A vehicle backs onto a charging station, whose sprung contacts press on a plastic contact block. This part holds the block above the steel floor plate, behind the battery.

Datum: vehicle centreline, floor plate's top, and the battery's rear face.

- The block's flat back lies 27 mm behind the battery. It has two M5 threads, 9 mm to each side and 141 mm up, screwed from the battery side.
- Live screws with cable lugs, 44 mm to each side, stand about 9 mm out of the block's back towards the battery.
- Four more live screws hold the contacts, 30 and 58 mm to each side at the same height as the threads. Their 8.5 mm heads stand 5 mm out of the block's back.
- Contact force: 50 N towards the battery, with less than 0.5 mm of give.
- If the vehicle overruns, this part must meet the battery case well before the live screws do.
- It is a fixed piece of the frame and is coated with it.
- 1,500 a year.

The block needs a stiff upright and a firm stop towards the battery, and a channel gives both. I bend it from 3 mm S235, 48 mm wide and 24 deep, with the flanges pointing at the battery. They end 3 mm from its case, while the live screws keep about 18 mm, so in an overrun the flanges touch first.

At 48 mm wide the channel stands between the live screws. The nearest are the inner contact screws, 60 mm apart, whose heads leave (60 − 8.5 − 48) / 2 = 1.75 mm to each flange. That is enough air for 48 V, but the channel must not get wider.

With 50 N at 141 mm height the channel bends by 50 × 141³ / (3 × 205,000 × 14,400) = 0.02 mm. A flat strip of the same sheet and width would give about 2 mm.

It is 155 mm tall, 14 mm above its two 5.5 mm screw holes, and is welded upright on the floor plate. The screw heads sit inside the channel, shielded by the flanges. One blank and two bends make it.

The model, in build123d:

```python
"""Charge bracket. A channel welded upright on the floor; in an overrun its flanges meet the battery long before the live screws can.

Drawn as it is bent: x runs rearward from the flanges' edges, y up from mid-height, and z to the vehicle's left from the right flange's outer face.
"""

from build123d import *

CLEARANCE = 25
BRACKET_T = 3
PORT_Z = 171
CLEAR = {3: 3.4, 4: 4.5, 5: 5.5, 6: 6.6, 8: 9}
FLOOR_T = 5
FLOOR_Z = CLEARANCE + FLOOR_T
CHARGE_Y = -425
UP = (0, 0, 1)
RIGHT = (1, 0, 0)
LEFT = (-1, 0, 0)
ASTERN = (0, -1, 0)
SIDES = (1, -1)
UNDER = (Align.CENTER, Align.CENTER, Align.MAX)
CUT = Mode.SUBTRACT


def at(x, y, z, way=UP):
    """A place whose z points along way; if that is level, its y points up."""
    return Plane((x, y, z), RIGHT if abs(way[2]) == 1 else Vector(UP).cross(Vector(way)), way).location


def drilled(places, diameter, depth):
    with Locations(*places):
        Cylinder(diameter / 2, depth, align=UNDER, mode=CUT)


def bent(course, thickness, width):
    """A strip that starts along x on z = 0; its course is flats and (angle, inner radius) bends, positive upward."""
    with BuildPart() as strip:
        place = Location()
        for leg in course:
            section = place * Plane.YZ.location * Pos(0, thickness / 2) * Face.make_rect(width, thickness)
            if isinstance(leg, tuple):
                angle, radius = leg
                height = radius + thickness if angle > 0 else -radius
                revolve(section, Axis((0, 0, height), (0, -angle, 0)).located(place), abs(angle))
                place = place * Pos(0, 0, height) * Rot(0, -angle, 0) * Pos(0, 0, -height)
            else:
                extrude(section, leg)
                place = place * Pos(leg, 0, 0)
    return strip.part


CHANNEL_W, CHANNEL_D, CHANNEL_H = 48, 24, PORT_Z + 14 - FLOOR_Z
CHARGE_COURSE = [CHANNEL_D - 2 * BRACKET_T, (90, BRACKET_T), CHANNEL_W - 4 * BRACKET_T, (90, BRACKET_T), CHANNEL_D - 2 * BRACKET_T]
CHANNEL = Plane((CHANNEL_W / 2, CHARGE_Y + CHANNEL_D, FLOOR_Z + CHANNEL_H / 2), ASTERN, LEFT).location
CHARGE_SCREWS = [(s * 9, 0) for s in SIDES]

with BuildPart() as part:
    add(bent(CHARGE_COURSE, BRACKET_T, CHANNEL_H))
    drilled([CHANNEL.inverse() * at(x, CHARGE_Y, PORT_Z, ASTERN) for x, _ in CHARGE_SCREWS], CLEAR[5], BRACKET_T)

result = part.part
```
